A row of 96 LEDs, 7.2 mm apart, lights a 32-inch display from below, and this part must spread their light evenly over a picture of 698 x 393 mm. Heights are from the metal shelf that carries the LEDs, x from its centre. The LED faces are at 1.8 mm and 2.8 mm wide across the sheet; the row ends at x ±345.4 and the shelf at x ±353. The picture starts at 7.6 mm. The pocket round the part is 707.6 mm wide, ends at 405.4 mm and leaves 3.3 mm between a white reflector behind and diffusing films in front. The gap to the LEDs should be small and constant, though the part may warm by 40 K. Yearly need: 60,000.

Acrylic carries light over this length with little loss, and moulding forms the grooves and a polished entry edge in one step. A 3 mm sheet takes in nearly the whole width of the LEDs. It is 705 x 401 mm: 40 K lengthens it by 705 x 70 x 10^-6 x 40 = 2.0 mm, and the pocket leaves 2.6 mm. Two toes, 5 mm wide and 2.3 mm high, stand on the shelf beyond the ends of the LED row and keep the gap at 0.5 mm, since the sheet grows upward from them. V grooves 0.02 mm deep across the back turn the light forward. Each takes the same share of what is left, so they close up from 3.1 mm apart near the LEDs to 0.5 mm at the top. Together they turn out 85% of the light.

The model, in CadQuery:

```python
"""Light guide. y runs up from its entry edge, 2.3 above the shelf, and z rearward from its front face. Each V groove in its back takes FACET / GUIDE_T of the light that is left, so they close up from 3.1 to 0.5 apart and the face is lit evenly."""

from math import log
import cadquery as cq


def pair(x, y):
    return [(-x, y), (x, y)]


STACK_W = 705
STACK_H = 401
GUIDE_T = 3
FACET, YIELD = 0.02, 0.85  # depth of the guide's V grooves, and the share of the light that they turn forward
LED_H = 0.8
LED_GAP = 0.5
BAR_T = 0.8
TAPE_T = 0.2
TOE_X, TOE_H = 347.5, TAPE_T + BAR_T + LED_H + LED_GAP  # guide and films stand on the shelf by two toes, which set the LEDs' gap


def toes(w, t):
    """At the lower corners of a sheet of the optical stack."""
    return (
        cq.Workplane("XY")
        .pushPoints(pair((w / 2 + TOE_X) / 2, -TOE_H / 2))
        .rect(w / 2 - TOE_X, TOE_H)
        .extrude(t)
    )


keep = 1 - FACET / GUIDE_T
ys = [STACK_H / YIELD * (1 - keep**i) for i in range(1, int(log(1 - YIELD, keep)))]
back = [p for y in ys[::-1] for p in ((y + FACET, GUIDE_T), (y, GUIDE_T - FACET), (y - FACET, GUIDE_T))]
guide = (
    cq.Workplane("YZ", origin=(-STACK_W / 2, 0, 0))
    .polyline([(0, 0), (STACK_H, 0), (STACK_H, GUIDE_T), *back, (0, GUIDE_T)])
    .close()
    .extrude(STACK_W)
    .union(toes(STACK_W, GUIDE_T))
)

result = guide
```
